- Final gear and output shaft of a servo, turning ±135°; 2.45 N·m at stall, plus 98 N sideways from the horn.
- Datum: shaft axis, z up from the lower bearing's underside; mm.
- Bearings: 4 × 10 × 3 at z 0–3; 6 × 10 × 2.5 at z 12.4–14.9. Both must slide off by hand.
- Driven by a 10-tooth pinion, module 0.5, 20°, shift +0.45, 10.8 from the axis, z 6.1–10.0; ratio 3.3.
- Passing wheels come within 2.45 of the axis at z 3.2–4.2, and within 3.45 at z 10–12.
- Gear room: 17.4 across, centred on the axis.
- Rubber shaft seal at z 14.9–16, bore 5.6; it is passed over the shaft's top end.
- Horn: 25-tooth spline, 5.9, up to z 20.4; M3 screw.
- Sensor: 2.5 D-shaft, split into two springy prongs, enters 2.5 from below; flat 0.84 off-axis, but 0.9 over the last 1, to press in the socket without play.
- Water reaches the top end. 50,000 a year.

The spline, the D-socket and a wide wheel on a thin shaft would waste most of a bar, so at 50,000 a year I injection mould the piece in 16MnCr5. The 33 wheel teeth are then hobbed and case-hardened, the journals ground, and the whole nickel plated against water.

At stall a tooth takes 296 N over 3.6 mm of shared face, about 560 MPa at its foot, which calls for hardened steel. Collars of 4.6 and 6.6 mm each clear the passing wheels by 0.15 mm. The journals are ground 0.015 mm under the bearing bores, which leaves a slip fit once they are plated.

The spline's tip narrows to 5.3 mm and both its ends ramp at 20°, so the seal slides over without being cut. The M3 thread leaves 1.2 mm of wall at the spline's root, where stall torque gives about 90 MPa of shear.

The screw's hole and the socket's core stop 2.4 mm apart, so no water passes down the shaft.

The part in CadQuery (millimetres):

```python
"""Output gear. The solid's origin is the datum; the _Z levels in capitals count from the case's underside, 13.3 below it."""

import math
import cadquery as cq


class Gear:
    def __init__(self, module, teeth, shift, tip, face, angle=20, backlash=0.015):
        self.module, self.teeth, self.shift = module, teeth, shift
        self.tip, self.face, self.angle, self.backlash = tip, face, angle, backlash


class Bearing:
    def __init__(self, bore, d, width, inner_d, outer_bore):
        self.bore, self.d, self.width = bore, d, width
        self.inner_d, self.outer_bore = inner_d, outer_bore


class Serration:
    def __init__(self, teeth, tip, root, land, angle, face):
        self.teeth, self.tip, self.root = teeth, tip, root
        self.land, self.angle, self.face = land, angle, face


DRAFT = 0.5
SEAM_Z = 16.3  # seam of middle case and gear cover, and top of the gear deck
LEAD_IN = 0.3
FIRST_WHEEL = Gear(0.3, 54, -0.16, 16.7, 1, backlash=0.045)
FIRST_PINION = Gear(0.3, 11, 0.45, 4.1, 1.9)
THIRD_WHEEL = Gear(0.4, 36, -0.45, 14.7, 2, backlash=0.015)
THIRD_PINION = Gear(0.5, 10, 0.45, 6.3, 3.9, backlash=0.01)
OUTPUT_WHEEL = Gear(0.5, 33, -0.35, 17.1, 3.9, backlash=0.015)
ROOT_ROUND = 0.3  # in modules
BUSH_PROUD = 0.2
SMALL_CHAMFER = 0.1
END_PLAY = 0.2
GEAR_GAP = 0.3
FIRST_Z = SEAM_Z + BUSH_PROUD
SECOND_Z = FIRST_Z + FIRST_WHEEL.face + GEAR_GAP
THIRD_Z = FIRST_Z + FIRST_WHEEL.face + FIRST_PINION.face
THIRD_WHEEL_Z = THIRD_Z + THIRD_PINION.face
TRAIN_TOP_Z = THIRD_WHEEL_Z + THIRD_WHEEL.face
UPPER_BUSH_Z = TRAIN_TOP_Z + END_PLAY
OUTPUT_WHEEL_Z = THIRD_WHEEL_Z - GEAR_GAP - OUTPUT_WHEEL.face
UPPER_BEARING = Bearing(6, 10, 2.5, 6.9, 8.6)  # MR106
LOWER_BEARING = Bearing(4, 10, 3, 5.8, 8.2)  # MR104
UPPER_BEARING_Z = UPPER_BUSH_Z + BUSH_PROUD  # the third gear meets its bush before it can touch the bearing
LOWER_BEARING_Z = SEAM_Z - LOWER_BEARING.width
SHAFT_END_PLAY = 0.15
COLLAR_TOP_Z = UPPER_BEARING_Z - SHAFT_END_PLAY
JOURNAL_PLAY = 0.015  # a slip fit, g5 once plated
LOWER_JOURNAL_D, UPPER_JOURNAL_D = LOWER_BEARING.bore - JOURNAL_PLAY, UPPER_BEARING.bore - JOURNAL_PLAY
SPLINE = Serration(25, 5.9, 5.4, 0.1, 90, 4.3)
TIP_Z = 33.7
RAMP_ANGLE = 20  # the shaft ring's lead-in to ISO 3601-2, at the spline's tip and where its grooves run out
SPLINE_END_D = 5.3  # enters the shaft ring, whose bore is 5.6 in its gland
JOURNAL_TOP_Z = TIP_Z - SPLINE.face
HORN_THREAD, HORN_PITCH = 3, 0.5
HORN_THREAD_L, HORN_CORE_L = 6, 10
LOWER_COLLAR_D, UPPER_COLLAR_D = 4.6, 6.6
HUB_D = 7
JOURNAL_CHAMFER = 0.2
SOCKET_D, SOCKET_FLAT, SOCKET_L = 2.5, 0.86, 2.8
SOCKET_MOUTH = SOCKET_D + 2 * LEAD_IN  # a funnel that runs down to the flat
SOCKET_CORE_D, SOCKET_CORE_L = 1.7, 8


def lean(height, angle=DRAFT):
    """How far a drafted wall moves over a height."""
    return height * math.tan(math.radians(angle))


def ramp(large, small):
    """The length of the shaft ring's lead-in between two diameters."""
    return lean((large - small) / 2, 90 - RAMP_ANGLE)


def level(z):
    return cq.Workplane("XY", origin=(0, 0, z))


def polar(radius, angle):
    return radius * math.cos(angle), radius * math.sin(angle)


def root_d(gear):
    return gear.module * (gear.teeth - 2.5 + 2 * gear.shift)


def half_tooth(gear, radius):
    """Half the angle that an involute tooth covers at a radius."""
    pressure = math.radians(gear.angle)
    pitch_r = gear.module * gear.teeth / 2
    thickness = gear.module * (math.pi / 2 + 2 * gear.shift * math.tan(pressure)) - gear.backlash
    roll = math.acos(min(pitch_r * math.cos(pressure) / radius, 1))
    return thickness / (2 * pitch_r) + math.tan(pressure) - pressure - math.tan(roll) + roll


def teeth(z, gear, tip=None):
    """A gear's outline with round roots and a tooth on +X."""
    tip_r, root_r = (tip or gear.tip) / 2, root_d(gear) / 2
    foot_r = max(root_r + ROOT_ROUND * gear.module, gear.module * gear.teeth / 2 * math.cos(math.radians(gear.angle)))
    middle_r = (foot_r + tip_r) / 2
    foot, waist, crest = (half_tooth(gear, r) for r in (foot_r, middle_r, tip_r))
    step = 2 * math.pi / gear.teeth
    outline = level(z).moveTo(*polar(foot_r, -foot))
    for middle in (k * step for k in range(gear.teeth)):
        outline = (
            outline
            .threePointArc(polar(middle_r, middle - waist), polar(tip_r, middle - crest))
            .threePointArc(polar(tip_r, middle), polar(tip_r, middle + crest))
            .threePointArc(polar(middle_r, middle + waist), polar(foot_r, middle + foot))
            .threePointArc(polar(root_r, middle + step / 2), polar(foot_r, middle + step - foot))
        )
    return outline.close()


def serration(z, spline):
    """Straight-flanked teeth with a narrow land, one of them on +X."""
    tip_r, root_r = spline.tip / 2, spline.root / 2
    crest = spline.land / 2 / tip_r
    foot = (spline.land / 2 + lean(tip_r - root_r, spline.angle / 2)) / root_r
    corners = ((root_r, -foot), (tip_r, -crest), (tip_r, crest), (root_r, foot))
    points = [polar(r, a + 2 * math.pi * k / spline.teeth) for k in range(spline.teeth) for r, a in corners]
    return level(z).polyline(points).close()


def funnel(mouth, throat, angle=90):
    """A lead-in from z = 0 up."""
    return cq.Workplane(obj=cq.Solid.makeCone(mouth / 2, throat / 2, lean((mouth - throat) / 2, 90 - angle / 2)))


def flatted(z, d, flat):
    half_flat = math.sqrt((d / 2) ** 2 - flat**2)
    return level(z).moveTo(flat, half_flat).threePointArc((-d / 2, 0), (flat, -half_flat)).close()


def output_profile():
    """The output gear's outline as (diameter, height), from the lower journal's end to the spline's tip."""
    lower, upper = LOWER_JOURNAL_D, UPPER_JOURNAL_D
    wheel_top = OUTPUT_WHEEL_Z + OUTPUT_WHEEL.face
    points = [
        (lower - 2 * JOURNAL_CHAMFER, LOWER_BEARING_Z), (lower, LOWER_BEARING_Z + JOURNAL_CHAMFER), (lower, SEAM_Z),
        (LOWER_COLLAR_D, SEAM_Z), (LOWER_COLLAR_D, SECOND_Z), (HUB_D, OUTPUT_WHEEL_Z),
        (OUTPUT_WHEEL.tip, OUTPUT_WHEEL_Z), (OUTPUT_WHEEL.tip, wheel_top), (UPPER_COLLAR_D, wheel_top), (UPPER_COLLAR_D, COLLAR_TOP_Z),
        (upper, COLLAR_TOP_Z), (upper, JOURNAL_TOP_Z), (SPLINE.tip, JOURNAL_TOP_Z),
        (SPLINE.tip, TIP_Z - ramp(SPLINE.tip, SPLINE_END_D)), (SPLINE_END_D, TIP_Z),
    ]
    return [(d, z - LOWER_BEARING_Z) for d, z in points]


top = TIP_Z - LOWER_BEARING_Z
wheel_z, spline_z = OUTPUT_WHEEL_Z - LOWER_BEARING_Z, top - SPLINE.face
gear = (
    cq.Workplane("XZ")
    .polyline([(0, 0), *((d / 2, z) for d, z in output_profile()), (0, top)])
    .close()
    .revolve(360, (0, 0, 0), (0, 1, 0))
)
for toothing, z, outline in (
    (OUTPUT_WHEEL, wheel_z, teeth(wheel_z, OUTPUT_WHEEL, OUTPUT_WHEEL.tip + SMALL_CHAMFER)),
    (SPLINE, spline_z, serration(spline_z, SPLINE)),
):
    # the gaps between the teeth
    gaps = level(z).circle((toothing.tip + 1) / 2).extrude(toothing.face).cut(outline.extrude(toothing.face))
    gear = gear.cut(gaps)

# leads the shaft ring out of the grooves and onto the journal
gear = gear.union(funnel(UPPER_JOURNAL_D, SPLINE_END_D, 2 * RAMP_ANGLE).translate((0, 0, spline_z)))

gear = (
    gear.faces(">Z").workplane()
    .cskHole(HORN_THREAD, HORN_THREAD + 2 * JOURNAL_CHAMFER, 90, depth=HORN_THREAD_L)
    .cut(level(top).circle((HORN_THREAD - HORN_PITCH) / 2).extrude(-HORN_CORE_L, taper=DRAFT))
    .cut(flatted(0, SOCKET_D, SOCKET_FLAT).extrude(SOCKET_L))  # for the potentiometer
    .cut(funnel(SOCKET_MOUTH, SOCKET_CORE_D - LEAD_IN))
    .cut(level(0).circle(SOCKET_CORE_D / 2).extrude(SOCKET_CORE_L, taper=DRAFT))  # cores out the hub
)

result = gear
```
